- A hard ring is needed between the rubber neck of a suction cup and the flat face of its holder. It backs the neck when a screw squeezes it, and confines a thin rubber collar that seals on the holder.
- Datum: the top of the neck, which is 15.4 mm across; its flat part runs only from 12 to 12.7 mm, inside a rounded edge.
- The collar stands on the same axis, 8.7 mm across and 1.4 mm high from the datum. It is of soft silicone, 30 Shore A, with a wall of about 0.4 mm. Round its root the neck is dished, 0.6 mm deep and running out at 12 mm; the squeeze flattens this dish and so lifts the collar against the holder. Before the squeeze, its rim must end level with the ring's upper face within 0.05 mm, or the seal leaks.
- The ring must stay on the collar by itself in a posted bag.
- The holder's face is 16 mm across.
- Squeeze: about 20 N, steady.
- Indoors, wiped down, outside the air path.
- Quantity: 20,000 a year.

Thickness is what matters here, since the collar seals only if the ring's face is level with its rim. Cold-rolled DC01 strip of 1.4 mm holds the 0.05 mm; a standard washer does not. At this volume a compound die pierces and blanks it in one stroke, which also keeps hole and rim concentric.

The hole is 8.6 mm, 0.1 mm under the collar, so the rubber grips it and keeps it centred. The outside is 15 mm, just inside both the neck and the holder's face, and covers the flat part of the neck fully.

Barrel polishing breaks all edges by 0.1 mm, so that the hole does not cut the collar as it is pushed on. Nickel plating is enough for wiping down, though a deep scratch will rust.

The collar's grip alone misses the need of the posted bag. On so thin and soft a wall, 0.1 mm gives an estimated 0.3 N at most, over the 1 mm that the ring must slide to come free: 0.3 mJ. The ring weighs 1.3 g and gains that in a fall of 24 mm. So it is also bonded to the neck before posting, with a bead of silicone adhesive all round, 1 mm wide. It goes in the gap under the ring's rim, where the neck's edge is rounded and it cannot raise the ring. A parcel may be dropped from 1 m, which gives the ring 13 mJ. At 1 N/mm² the bead's 44 mm² hold 44 N; with a pull that rises evenly to that, 0.6 mm of give takes up the 13 mJ. The soft neck alone gives an estimated 1 mm or more at 44 N, so the ring stays on. The bead is laid when the ring is fitted, so the model is of the steel ring alone.

The model, in CadQuery:

```python
"""Washer."""

import cadquery as cq

WASHER_D = 15  # a bead of silicone adhesive under this rim bonds it to the neck
WASHER_HOLE_D = 8.6
WASHER_T = 1.4
WASHER_EDGE = 0.1  # broken by barrel polishing

result = (
    cq.Workplane("XY")
    .circle(WASHER_D / 2)
    .circle(WASHER_HOLE_D / 2)
    .extrude(WASHER_T)
    .edges("%CIRCLE")
    .chamfer(WASHER_EDGE)
)
```
